- Turns a conveyor drum from inside: a fixed-axis pinion drives it, and it drives the drum's end housing.
- Pinion: 15 teeth, module 1, 20°, shift +0.3, 17.6 mm across the tips; its axis is 22.5 mm from the drum's. Required ratio 4 to 1.
- End housing, stainless: flat face with a round hub of 64.93 mm, 2 mm high, for centring. Outside the hub the face is free, up to 76.4 mm across, and may be machined.
- From that face, the pinion's teeth span 2.85 to 13.35 mm.
- The surrounding shell has a 77 mm bore.
- Tooth force 430 N, 1,250 N at a start, both directions.
- Runs in oil for 20,000 hours.
- 3,000 a year.

Sixty teeth give 4 to 1, and with the pinion's shift of +0.3 repeated here the centres stay at 22.5 mm.

Only a narrow ring is left between teeth and shell. Case hardening could distort it, so I use heat-treated 42CrMo4 and nitride it at a lower temperature. The blank is turned from tube and the teeth are broached. A broach must pass right through, so the 65 mm register is wider than the 63.1 mm tooth roots.

The ring is 76.6 mm outside and 11.5 mm wide, with 9.2 mm of teeth. The pinion overlaps 8.65 mm of them.

Six M3 screws on a 70.5 mm circle leave 2 mm between hole and tooth root. At about 2 kN each and a friction of 0.15, they hold 12,000 x 0.15 x 0.035 = 63 Nm, against 37.5 Nm at a start. The screws therefore clamp and aren't sheared.

The model, in CadQuery:

```python
"""Ring gear."""

from math import acos, cos, degrees, pi, radians, sin, tan
import cadquery as cq

EDGE = 0.3
MODULE, TEETH, SHIFT, GEAR_W = 1, 60, 0.3, 9.5
BACKLASH = 0.03
RING_D, REGISTER_D, REGISTER = 76.6, 65, 2
RING_SCREWS = 6
RING_CIRCLE = 70.5
RING_HOLE = 3.4

RING_W = REGISTER + GEAR_W
PITCH_R = MODULE * TEETH / 2
ROOT_R = PITCH_R + MODULE * (SHIFT - 1)
TIP_R = PITCH_R + MODULE * (SHIFT + 1.25)


def polar(r, angle):
    return r * cos(radians(angle)), r * sin(radians(angle))


def gap_flank():
    """The involute of a gap between teeth, as (radius, angle from the middle of the gap)."""
    alpha = radians(20)
    base = PITCH_R * cos(alpha)
    half = (pi / 2 + 2 * SHIFT * tan(alpha)) / TEETH + BACKLASH / (2 * PITCH_R) + tan(alpha) - alpha
    flank = []
    for k in range(6):
        s = ROOT_R + (TIP_R - ROOT_R) * k / 5
        a = acos(base / s)
        flank.append((s, degrees(half - tan(a) + a)))
    return flank


def make_teeth():
    """The space inside the teeth, with the first gap on +x."""
    flank = gap_flank()
    pitch = 360 / TEETH
    start = polar(ROOT_R, -flank[0][1])
    outline = cq.Workplane("XY", origin=(0, 0, REGISTER)).moveTo(*start)
    for k in range(TEETH):
        turn = k * pitch
        rising = [polar(s, turn - a) for s, a in flank]
        falling = [polar(s, turn + a) for s, a in reversed(flank)]
        following = polar(ROOT_R, turn + pitch - flank[0][1]) if k < TEETH - 1 else start
        outline = (
            outline.spline(rising[1:], includeCurrent=True)
            .threePointArc(polar(TIP_R, turn), falling[0])
            .spline(falling[1:], includeCurrent=True)
            .threePointArc(polar(ROOT_R, turn + pitch / 2), following)
        )
    return outline.close().extrude(GEAR_W)


# The half section, from (radius, z) corners
ring = (
    cq.Workplane("XZ")
    .polyline([
        (RING_D / 2 - EDGE, 0),
        (RING_D / 2, EDGE),
        (RING_D / 2, RING_W - EDGE),
        (RING_D / 2 - EDGE, RING_W),
        (ROOT_R, RING_W),
        (ROOT_R, REGISTER + EDGE),
        (REGISTER_D / 2, REGISTER + EDGE),
        (REGISTER_D / 2, EDGE),
        (REGISTER_D / 2 + EDGE, 0),
    ])
    .close()
    .revolve(360, (0, 0, 0), (0, 1, 0))
)

teeth = make_teeth().rotate((0, 0, 0), (0, 0, 1), 180 / TEETH)

screw_holes = (
    cq.Workplane("XY")
    .polarArray(RING_CIRCLE / 2, 0, 360, RING_SCREWS)
    .circle(RING_HOLE / 2)
    .extrude(RING_W)
)

result = ring.cut(teeth).cut(screw_holes)
```
